On a robot's forearm, this pipe feeds water at 4,137 bar from an elbow union to an inline filter; both are fixed to the forearm, so they don't move against each other. Measured along the forearm from the union, outward from its axis and upward, the union's middle is at (0, 149, 72) and the filter port's at (303, 73, 26), facing straight back; the union can turn only about a vertical line. A joint flange of 98 mm radius lies at 42 to 72 mm along, and beyond it the forearm narrows from 62 mm in half width to about 54 mm at the filter port; both fittings take 6.35 mm tube with 60° cones, seat its tips 6 mm from their middles and grip it up to 42 mm from their middles, and 1,000 pipes are needed a year.

Nothing moves between the ends, so a short stiff pipe will do. It is cold-drawn, autofrettaged high-pressure 316 of 690 MPa yield with a 2.1 mm wall, bent cold. That wall yields right through at about 8,600 bar; in annealed 316 of 205 MPa it would do so at about 2,600 bar, so the plain grade must not be used. The fittings settle most of the route.

- The first straight stays level at 72 mm, because the union can only turn about a vertical line.
- The last straight lies on the filter port's own line.
- A third straight joins them, so two bends of about 29° and 34° are enough.
- Both bends have a 32 mm radius, five times the tube's diameter, so one bending former makes them.
- Each end stays straight for more than 75 mm from its fitting's middle, against the 42 mm that the fittings need.
- The route passes at least 40 mm outside the joint flange before it drops toward the forearm, which it clears by about 14 mm.
- Each end has a 60° cone, 2.2 mm long, to seal metal to metal, and a thread behind it for the collar.

The model, in FreeCAD:

```python
"""Filter inlet tube. The x axis is the forearm's axis, and z points up. The union's middle is at x = -504; the filter lies toward -x, and outward is -y."""

import math
import FreeCAD as App
import Part
from FreeCAD import Vector


PLATE = 6.35
WATER_TUBE = 6.35
WATER_WALL = 2.1
TUBE_CONE = 2.2
TUBE_BEND = 32
TIP_GAP = 6
CLAMP_AXIS = 18
CLAMP_AT = 14
LEG_TAIL = 58
SHORT_LEG = CLAMP_AT + LEG_TAIL
CASE_NEAR = -125
FILTER_SCREW_LEVEL, FILTER_SCREW_SPOT = -55, (-833, 6)
COIL_4_RADIUS, COIL_4_PITCH, COIL_4_TURNS = PLATE - CASE_NEAR + CLAMP_AXIS, 36, 6
COIL_4_START = -288
COIL_4_END = COIL_4_START - COIL_4_PITCH * COIL_4_TURNS
FILTER_SIDE = 20
FILTER_PORT = 26
CONE = math.tan(math.radians(30))
FILTER_X, FILTER_RUN = FILTER_SCREW_SPOT[0], (FILTER_SCREW_LEVEL - CLAMP_AXIS, FILTER_SCREW_SPOT[1] + FILTER_SIDE)
FILTER_INLET_TUBE = [(COIL_4_END, -COIL_4_RADIUS, SHORT_LEG), (-640, -100, SHORT_LEG), (-720, *FILTER_RUN), (FILTER_X + FILTER_PORT, *FILTER_RUN)]


def rod(points, radius):
    """A round bar along the points, bent at each corner."""
    edges, start = [], points[0]
    for before, tip, after in zip(points, points[1:], points[2:]):
        a, b = (before - tip).normalize(), (after - tip).normalize()
        half = a.getAngle(b) / 2
        leg = TUBE_BEND / math.tan(half)
        middle = tip + (a + b).normalize() * (TUBE_BEND / math.sin(half) - TUBE_BEND)
        edges.append(Part.LineSegment(start, tip + a * leg).toShape())
        edges.append(Part.Arc(tip + a * leg, middle, tip + b * leg).toShape())
        start = tip + b * leg
    edges.append(Part.LineSegment(start, points[-1]).toShape())
    profile = Part.Wire([Part.makeCircle(radius, points[0], points[1] - points[0])])
    return Part.Wire(edges).makePipeShell([profile], True, True)


def trimmed(corners, by):
    """The corners of a bent tube, with both ends cut back."""
    points = [Vector(*corner) for corner in corners]
    first, last = (a + (b - a).normalize() * by for a, b in (points[:2], points[:-3:-1]))
    return [first, *points[1:-1], last]


def coned_tube(corners, d=WATER_TUBE, wall=WATER_WALL):
    """High-pressure tube between its corners, with a cone at each of its ends."""
    points = trimmed(corners, TIP_GAP + TUBE_CONE)
    cones = [
        Part.makeCone(d / 2, d / 2 - TUBE_CONE * CONE, TUBE_CONE, end, end - inner)
        for end, inner in (points[:2], points[:-3:-1])
    ]
    bore = rod(trimmed(corners, TIP_GAP), d / 2 - wall)
    return rod(points, d / 2).multiFuse(cones).removeSplitter().cut(bore)


result = coned_tube(FILTER_INLET_TUBE)
Part.show(result)
```
